Forty of these a year, two to a drone, join a belly cage to the aircraft so that the joint opens without tools. Along each side, eyes of 20.3 mm bore and 10 mm thickness stand in line: the aircraft's at 80 mm either side of the middle, the cage's at 90.4 mm. The part passes through all four, is drawn out endwise, and must be kept in place by 2.5 mm spring clips just outside the cage's eyes. In a hard landing on one end of the cage, a pair of eyes can pass 650 N up through it. Salt water reaches it.

A straight pin of tube does this job: 20 × 1 mm 6061-T6, sawn to 276 mm and anodised. It has 0.3 mm of play in the eyes, so it slides by hand.

The eyes of each pair stand only 10.4 mm apart, centre to centre. So 650 N bends the tube with at most 6.8 N m; on a section modulus of 270 mm³ that is 25 MPa, and a solid bar would only add weight.

Two cross holes of 2.8 mm take the clips, 97 mm either side of the middle. Their edges lie 0.2 mm outside the cage's eyes, which end at 95.4 mm, so the rail can hardly shift. It runs on 41 mm past each hole.

CAD program (CadQuery, mm):

```python
"""Payload rail. z runs along it from one end, so its middle lies at z = 138."""

import cadquery as cq

PAYLOAD_D = 20
PAYLOAD_WALL = 1
PAYLOAD_L = 276
LUG_T = 10
UPPER_LUG_X = 80
LOWER_LUG_X = UPPER_LUG_X + LUG_T + 0.4
CLIP_HOLE = 2.8
CLIP_X = LOWER_LUG_X + LUG_T / 2 + CLIP_HOLE / 2 + 0.2


def tube(d, inside, length):
    return cq.Workplane("XY").circle(d / 2).circle(inside / 2).extrude(length)


clip_holes = (
    cq.Workplane("XZ", origin=(0, 0, PAYLOAD_L / 2))
    .pushPoints([(0, s * CLIP_X) for s in (-1, 1)])
    .circle(CLIP_HOLE / 2)
    .extrude(PAYLOAD_D, both=True)
)

rail = tube(PAYLOAD_D, PAYLOAD_D - 2 * PAYLOAD_WALL, PAYLOAD_L).cut(clip_holes)

result = rail
```
